The dark service panels at both ends of a cleaning robot wrap round its corners inside a shallow recess. Each panel must lift off past the recess's narrow ends, so it stops short, and this part fills the rest and stays on the plastic cover. It should also give fingers a hold on the panel's edge.

Measured along the corner face from its front crease, and up and down from the recess's middle height:
- Panel: 1.9 mm aluminium, ends at 143 mm.
- Recess floor: flat up to about 179.5 mm; half-height 90.8 mm at 144.5, falling evenly to 61.9 mm at 179, of which the last 3.2 mm curve up into the recess's sides with a 4 mm radius.
- Service window, cut through the floor behind the panel: reaches on to 165.4 mm; half-height 51.5 mm at 144.5, falling evenly to 33.5 mm at its end.

It bears no load but is wiped and touched daily. Two per panel, four per robot, 1200 a year.

To look like the end of the panel it has to match it, so it is cut from the same 1.9 mm 5052 sheet and powder-coated dark. It is bonded to the cover round the end of the service window, with no screws to see. The adhesive is laid 0.3 mm thick, as the part's top and bottom edges would otherwise ride up 0.16 mm on the curved sides of the floor.

The outline follows the recess with a small gap: from 144.5 to 179 mm along the corner, 178 mm high at the panel's side and 120 at the outer end. The seam to the panel is 1.5 mm. Top and bottom are symmetrical, so one blank serves all four places when turned round.

A notch 12 mm deep and 84 mm high in the inner edge is the finger hold: with the seam it opens 13.5 mm beside the panel, wide enough for fingertips along its edge. The service window lies open behind it, so they can hook behind the panel. Because hands go there, the blank is tumbled to take off the laser's sharp edges before coating. Its outer corners have a 1 mm radius. The two corners at the notch's mouth have the same, as square ones would stand right where fingers go in.

The part in CadQuery (millimetres):

```python
"""Panel tip."""

import math
import cadquery as cq

T19 = 1.9
HALF_W = 400
CORNER = 160
FACE_X = HALF_W - CORNER
SEAM = 1.5
TRIM_R = 4
RECESS = 24
RECESS_LOW = 391
RECESS_HIGH = 846
RECESS_X = 381
WING_LOW = 558
PANEL_END = 179
PANEL_SEAM = 143
PANEL_PULL = (12, 84)
ROOT_HALF, CREASE = math.sqrt(0.5), math.tan(math.pi / 8)

PANEL_Z = (RECESS_LOW + RECESS + 2 * SEAM, RECESS_HIGH - RECESS - 2 * SEAM)
WING_START = RECESS * CREASE + 1.5


def wing_rise(u):
    """How far the edge of a wing has closed in, so far along the corner."""
    return (WING_LOW - RECESS_LOW) / (RECESS_X - FACE_X) * ROOT_HALF * (u - WING_START)


def make_panel_tip():
    # Stays on the cover; the panel is lifted off by the notch beside their seam
    half, start = (PANEL_Z[1] - PANEL_Z[0]) / 2, PANEL_SEAM + SEAM
    corners = [(u, s * (half - wing_rise(u))) for u, s in ((start, -1), (PANEL_END, -1), (PANEL_END, 1), (start, 1))]
    notch = (
        cq.Workplane("XY")
        .center(start, 0)
        .rect(2 * PANEL_PULL[0], PANEL_PULL[1])
        .extrude(2 * T19, both=True)
        .edges("|Z")
        .fillet(TRIM_R)
    )
    tip = cq.Workplane("XY").polyline(corners).close().extrude(T19).edges("|Z").fillet(1).cut(notch)
    # Fingers go in past the two corners at the notch's mouth
    return tip.edges("|Z").edges("<X").sort(lambda e: e.Center().y)[1:3].fillet(1)


result = make_panel_tip()
```
